A shuffling toy grips the floor with one foot while the other rolls. Its rollers must turn forward and lock backward. There are four in a toy, 400,000 a year; this note covers the roller's core.

Datum: the middle of the axle, a 2 mm steel pin that turns with the roller. The core has 22.8 mm between two ribs of the foot. A rubber tyre, 12 mm across and 12 wide with a bore of about 7 mm, is stretched on over the centre.

A nylon pawl pivots 9 mm behind the axle at the same height. Its blade covers 6.8 to 9.6 mm to one side of the middle, and its tip rests 3.8 mm from the axle's centre, 56 degrees above the rearward level. It falls in by its own small weight.

Dragged backward under a child's hand, one roller may carry 36 N with full grip. Backlash before locking should stay under 4 mm of travel. Floor dust gets in.

The locking torque is 36 N × 6 mm = 216 mN m. I keep it out of the axle by moulding the ratchet and the tyre's hub in one piece. Acetal slides well under the nylon pawl, dry and dusty.

Ten teeth give 36 degrees between catches, or 3.8 mm on the 12 mm tyre. They run from 3.7 to 4.8 mm radius with a steep face toward the pawl's tip and a long slope behind, so a light pawl climbs out. At 4.25 mm the tooth takes 216/4.25 = 51 N, about 18 MPa on the blade's 2.8 mm width.

The ratchet spans 6.2 to 10 mm, wider than the blade, and its face is also the tyre's end stop. At 9.6 mm across it clears the floor by 1.2 mm. The hub is 7.4 to 7.6 mm, so the tyre grips by stretch, with a lower edge at the far end to start it.

The core is 21.8 mm long, which leaves 0.5 mm at each rib. Its 1.97 mm bore presses on the pin.

CAD program (CadQuery, mm):

```python
"""Ratchet roller."""

import math
import cadquery as cq

PIN_GRIP = 0.03  # press fit on the plain steel pin, on the diameter
ROLLER_HUB = 7.6
ROLLER_W = 21.8
ROLLER_END = 5
TYRE_W = 12
AXLE = 2
RATCHET, RATCHET_TEETH, RATCHET_X, RATCHET_AT = (3.7, 4.8), 10, (6.2, 10), 58
SIDE = "YZ"  # sketches in y and z, pulled along x


def sin(angle):
    return math.sin(math.radians(angle))


def cos(angle):
    return math.cos(math.radians(angle))


def polar(radius, angle, about=(0, 0)):
    return about[0] + radius * cos(angle), about[1] + radius * sin(angle)


def revolved(steps):
    """A round feature about x, through steps (x, diameter)."""
    points = [(steps[0][0], 0), *((x, d / 2) for x, d in steps), (steps[-1][0], 0)]
    return cq.Workplane("XY").polyline(points).close().revolve(360, (0, 0, 0), (1, 0, 0))


(root, tip), (start, end), seat = RATCHET, RATCHET_X, -TYRE_W / 2
roller = revolved([(-ROLLER_W / 2, ROLLER_END), (seat - 0.5, ROLLER_END + 0.2), (seat - 0.5, ROLLER_HUB - 0.7), (seat, ROLLER_HUB - 0.2),
                   (start, ROLLER_HUB), (start, ROLLER_END), (ROLLER_W / 2, ROLLER_END - 0.1)])
ratchet = (
    cq.Workplane(SIDE)
    .workplane(offset=start)
    .polyline([polar(radius, RATCHET_AT + 360 / RATCHET_TEETH * k + land) for k in range(RATCHET_TEETH) for radius, land in ((root, 0), (tip, 0), (tip, 5))])
    .close()
    .extrude(end - start)
)
roller = roller.union(ratchet)
roller = roller.faces(">X").workplane(origin=(0, 0, 0)).hole(AXLE - PIN_GRIP)  # pressed on an ISO 2338 pin

result = roller
```
